This is the moving part of a cryopump's relief valve. It keeps air out of the vacuum and lets gas out below 20 kPa gauge when the pump warms up. It slides horizontally.

Measure inward from the seat, a flat metal face 22.6 mm across. Round the seat lies an O-ring, 25 mm outside, that stands 0.25 mm proud and seals on a 23 mm circle. A 4 mm guide bore runs from 0 to 5 mm. Behind it a spring pushes inward on a loose spring seat of 4 mm bore, whose inner face is at 17 mm. Both go on from the inside after the poppet is in place, and must come off again. A mesh screen lies at 20.5 mm.

The spring gives 5.5 N when shut and 7.2 N at the full lift of 1.8 mm. The atmosphere adds 42 N when shut. Air outside, process gas inside, 70 °C at most. 400 a year.

The opening pressure follows from the spring and the seal circle: 5.5 N / 415 mm² = 13 kPa, and 7.2 N / 415 mm² = 17 kPa at full lift. The poppet's task is to meet the ring squarely all round.

The ring is squeezed by only 0.25 mm, so the disc must lie flat on the seat. The stem's play in the guide lets it do so: 0.1 mm over 5 mm is 1.1°, or 0.46 mm across the seal circle. Only a disc further out of square with its stem than that would lose squeeze on one side. Disc and stem are therefore turned from one piece of 304 bar, with the sealing face and stem cut in one chucking. This also leaves no joint through which air could leak.

The disc is 34 mm across and 4 mm thick, and reaches 4.5 mm past the ring. The stem is 3.9 mm, which slides in the 4 mm guide with 0.1 mm of play. It is 19.5 mm long and stops 1 mm short of the screen.

A groove 3.2 mm in diameter takes a clip behind the spring seat, so the parts come off again. The stem there carries 7.2 N / 8.0 mm² = 0.9 MPa.

The model, in CadQuery:

```python
"""Poppet. z is 0 at the seat and points outward, so places inward of the seat are negative.
RELIEF_NOSE, RELIEF_L and SEAT_U are measured outward from the back face of the valve; the seat is at RELIEF_L."""

import cadquery as cq

LEAD_IN = 1
BRAZE_GAP = 0.1
RELIEF_NOSE = 22
RELIEF_L = 27
POPPET_D = 34
POPPET_T = 4
STEM_D = 4
STEM_L = 19.5
SEAT_T = 1
RELIEF_SPRING = dict(wire=0.7, outer=9, active_coils=4, free_length=17, fitted_length=11)  # opens at 13 kPa
SEAT_U = RELIEF_NOSE - RELIEF_SPRING["fitted_length"] - SEAT_T
STEM_CLIP = (3.2, 7, 0.6)  # DIN 6799: groove, outside, thickness


clip = SEAT_U - RELIEF_L
groove = (
    cq.Workplane("XY", origin=(0, 0, clip - STEM_CLIP[2]))
    .circle(STEM_D / 2)
    .circle(STEM_CLIP[0] / 2)
    .extrude(STEM_CLIP[2] + 0.05)
)

result = (
    cq.Workplane("XY")
    .circle(POPPET_D / 2)
    .extrude(POPPET_T)
    .faces("<Z")
    .workplane()
    .circle((STEM_D - BRAZE_GAP) / 2)
    .extrude(STEM_L)
    .cut(groove)
    .faces(">Z")
    .edges()
    .chamfer(LEAD_IN)
)
```
